Job: guide a hydraulic hose, and on the left also a sensor cable, over the top of a forklift's lifting ram, beside the lifting chain. Two a truck, 300 a year.

The sheave turns on a fixed steel axle of 24.96 mm, between a 32 mm spacer and a circlip that stand 25.5 mm apart. The hose is 9 mm thick, the cable 5 mm. The chain next to them bends on a centre-line radius of 46. All three run from the mast up over the ram's head and down to the fork carriage; hose and cable should hang in line with the chain and not rub in their grooves. The cable runs 6 mm from the spacer's side of the sheave and the hose 17 mm.

A steel guard lies almost 60 mm above the axle's centre. The sheave turns at about 50 rpm while lifting and carries only the weight and slight pull of the lines. Nobody will grease it.

Rolling without slip fixes the grooves. For each millimetre that the ram rises, a millimetre of every line passes over the top, whatever its radius. But hose and cable turn the same sheave, so their centres must run at one radius, or one of them rubs in its groove. The chain's 46 also keeps them in line with it, so the cable's groove is 87 mm in diameter (43.5 + 2.5 = 46) and the hose's is 83 mm (41.5 + 4.5 = 46). They are 6 and 10 mm wide, a millimetre more than what lies in them.

At such light load and 50 rpm a bearing would be wasted. Acetal runs dry on steel and is gentle to rubber, so the sheave itself is the bearing, with a 25.2 mm bore over its full width of 25. That leaves 0.5 mm of end play.

The rims are 100 mm in diameter. They stand 6.5 mm above the cable's groove and 8.5 above the hose's, and pass almost 10 mm under the guard. For 300 a year the shape is simply turned from bar; a mould would bring nothing.

The part in CadQuery (millimetres):

```python
"""Hose sheave."""

import cadquery as cq

SHEAVE_AXLE_D = 25
CHAIN_R = 46
HOSE_SHEAVE_WIDTH = 25
CABLE_GROOVE = 6
HOSE_GROOVE = 17

rim = (2 * CHAIN_R + 8) / 2
cable_floor = (2 * CHAIN_R - 5) / 2
hose_floor = (2 * CHAIN_R - 9) / 2
bore = (SHEAVE_AXLE_D + 0.2) / 2

hose_sheave_profile = [
    (bore, 0),
    (rim, 0),
    (rim, CABLE_GROOVE - 3),
    (cable_floor, CABLE_GROOVE - 3),
    (cable_floor, CABLE_GROOVE + 3),
    (rim, CABLE_GROOVE + 3),
    (rim, HOSE_GROOVE - 5),
    (hose_floor, HOSE_GROOVE - 5),
    (hose_floor, HOSE_GROOVE + 5),
    (rim, HOSE_GROOVE + 5),
    (rim, HOSE_SHEAVE_WIDTH),
    (bore, HOSE_SHEAVE_WIDTH),
]

# it carries a sideshift hose and the encoder's cable beside the chain
result = (
    cq.Workplane("XZ")
    .polyline(hose_sheave_profile)
    .close()
    .revolve(360, (0, 0), (0, 1))
    .edges("%CIRCLE")
    .filter(lambda e: e.radius() > rim - 0.1 or e.radius() < bore + 0.1)
    .chamfer(0.5)
)
```
